This door shuts a control cabinet 400 wide and 380 high, in a hall that is wiped down wet. The cabinet's front rim is a flat flange 16 wide.

Positions are from the door's centre, seen from outside, x to the right and y up:
- lift-off hinges at the left edge, y ±120, their pins 5 outside it; they leave 2 between door and cabinet
- quarter-turn lock, 22 thread, at (160, 0)
- main switch, 22 thread, at (-110, 22)
- weighing terminal, cut-out 138 × 68, at (0, 80)
- earth stud M5 at (-110, -150)
- two press-in pegs M6 at (±120, 170)

The hollow seal is 10 wide and 21.5 high and wants about 3 of squeeze. It pushes back with 40 N a metre, some 60 N in all. We need 40 doors a year.

A flat sheet would bow between lock and hinges under the seal's 60 N, so the door is a shallow pan with four walls.

The seal sets its depth. An 18 deep pan in 1.52 sheet, with the 2 gap, leaves 18 + 2 - 1.52 = 18.5 for a seal of 21.5, which squeezes it by 3. The outside matches the cabinet at 400 × 380, so the seal lands on the flange.

All openings are laser-cut in the flat: 22.5 for lock and switch, 138 × 68 for the terminal, 5 and 6 for the pressed studs. None needs a later drilling set-up.

304 takes the wet and the hinge welds without paint. After bending, the corner seams are welded shut, so that water can't enter there, and the rim that hands grip is broken by 0.3.

The model, in CadQuery:

```python
"""Cabinet door, built open side up: z = 0 is its outer face, and y points down on the hung door, against the brief's y."""

import cadquery as cq

T1 = 1.52
BUTTON_HOLE = 22.5
CAB_W = 400
CAB_H = 380
CAB_LIP = 16
DOOR_D = 18
LOCK_X = 160
EARTH_XY = (-110, -150)
PEG_X = 120
PEG_Y = CAB_H / 2 - CAB_LIP - 4
TERMINAL_Y, TERMINAL_CUT, ISOLATOR_XY = 80, (138, 68), (-110, 22)  # cut-out to IEC 61554


def channel(length, width, t, height):
    """A floor with walls bent up on +x and -x, to outside sizes. Wings close the corners of a box."""
    # Corner seams and reliefs are welded shut after bending; drawn open
    r = t
    inset = r + t
    span = width - 2 * inset
    wings = r - 0.2
    half = (
        cq.Workplane("XZ")
        .hLine(length / 2 - inset)
        .tangentArcPoint((r + t, r + t))
        .vLineTo(height)
        .hLine(-t)
        .vLineTo(r + t)
        .tangentArcPoint((-r, -r))
        .hLineTo(0)
        .close()
        .extrude(span / 2, both=True)
    )
    wing = (
        cq.Workplane("XY", origin=(length / 2 - t / 2, 0, r + 2 * t))
        .rect(t, span + 2 * wings)
        .extrude(height - r - 2 * t)
    )
    return half.union(wing).mirror("YZ", union=True)


door = channel(CAB_W, CAB_H, T1, DOOR_D).union(
    channel(CAB_H, CAB_W, T1, DOOR_D).rotate((0, 0, 0), (0, 0, 1), 90)
)

openings = (
    cq.Workplane("XY")
    .pushPoints([(LOCK_X, 0), (ISOLATOR_XY[0], -ISOLATOR_XY[1])])
    .circle(BUTTON_HOLE / 2)
    .pushPoints([(EARTH_XY[0], -EARTH_XY[1])])
    .circle(5 / 2)
    .pushPoints([(-PEG_X, -PEG_Y), (PEG_X, -PEG_Y)])
    .circle(6 / 2)
    .pushPoints([(0, -TERMINAL_Y)])
    .rect(*TERMINAL_CUT)
    .extrude(T1)
)

result = door.cut(openings)
```
